Under a syrup pump goes a shelf that hangs from the pump's mount. 24 a year, in a kitchen that is washed down.

Take the pump's axis as the datum, y to the rear. The pump's block is 127 mm square and stands on the shelf. Four M6 tie rods at x ±47, y ±47 hold the pump together and start from the shelf; a nut below locks each. They pull up with 490 N each while the block presses down between them. The mount is 127 mm wide and stands on the shelf's rear part, from y 63.5 to 87.5, with two M6 threads in its underside at x ±40, y 75.5. A brace runs up the right side, at x 63.5, and can take one M4 screw at y 20.

The whole pump weighs 14 kg.

Two loads matter. The rods pull up while the block presses down: 1,960 N spread over the 94 mm between rods bends the plate with 23 N m. In 7.94 mm plate, 127 mm wide, that is 17 MPa, even with no help from the block.

The pump's weight hangs in front of the mount. On the two M6 screws alone, 137 N at 87.5 mm from the rear edge, held 12 mm from that edge, would pull about 500 N at each. A stainless M6 screw of class 70 takes about 9,000 N before it yields, so the two would hold the pump by themselves. The M4 thread in the right edge is a further support, which ties the shelf to the brace nearer the weight. It is 12 mm deep, with about 2 mm of metal above and below it.

The outline is a plain 127 x 151 mm rectangle with 2 mm corners, flush with block and mount. It is laser-cut from 6061 plate, then drilled and tapped in a jig. The rods' holes are threaded, so each rod stands up by itself while the pump is stacked, and the nut below locks it.

The part in CadQuery (millimetres):

```python
"""Pump shelf."""

import cadquery as cq

MOUNT_T = 24
BLOCK_W = 127
SHELF_T = 7.94
TIE = 47
SHELF_SCREW_X = 40
BRACE_FOOT_Y = 20
M4 = (4, 0.7)
M4_TAP_DRILL = 3.3
M6 = (6, 1)
CLEAR = {6: 6.6}

half = BLOCK_W / 2

shelf = (
    cq.Workplane("XY")
    .center(0, MOUNT_T / 2)
    .rect(BLOCK_W, BLOCK_W + MOUNT_T)
    .extrude(SHELF_T)
    .edges("|Z")
    .fillet(2)
)
shelf = (
    shelf.faces(">Z")
    .workplane(origin=(0, 0, 0))
    .rarray(2 * TIE, 2 * TIE, 2, 2)
    .hole(M6[0])
)
shelf = (
    shelf.faces(">Z")
    .workplane(origin=(0, 0, 0))
    .pushPoints([(side * SHELF_SCREW_X, half + MOUNT_T / 2) for side in (-1, 1)])
    .hole(CLEAR[6])
)

# A blind thread; its core hole runs three pitches further.
shelf = (
    shelf.copyWorkplane(cq.Workplane("YZ", origin=(half, 0, 0)))
    .pushPoints([(BRACE_FOOT_Y, SHELF_T / 2)])
    .cboreHole(M4_TAP_DRILL, M4[0], 12, 12 + 3 * M4[1])
)

result = shelf
```
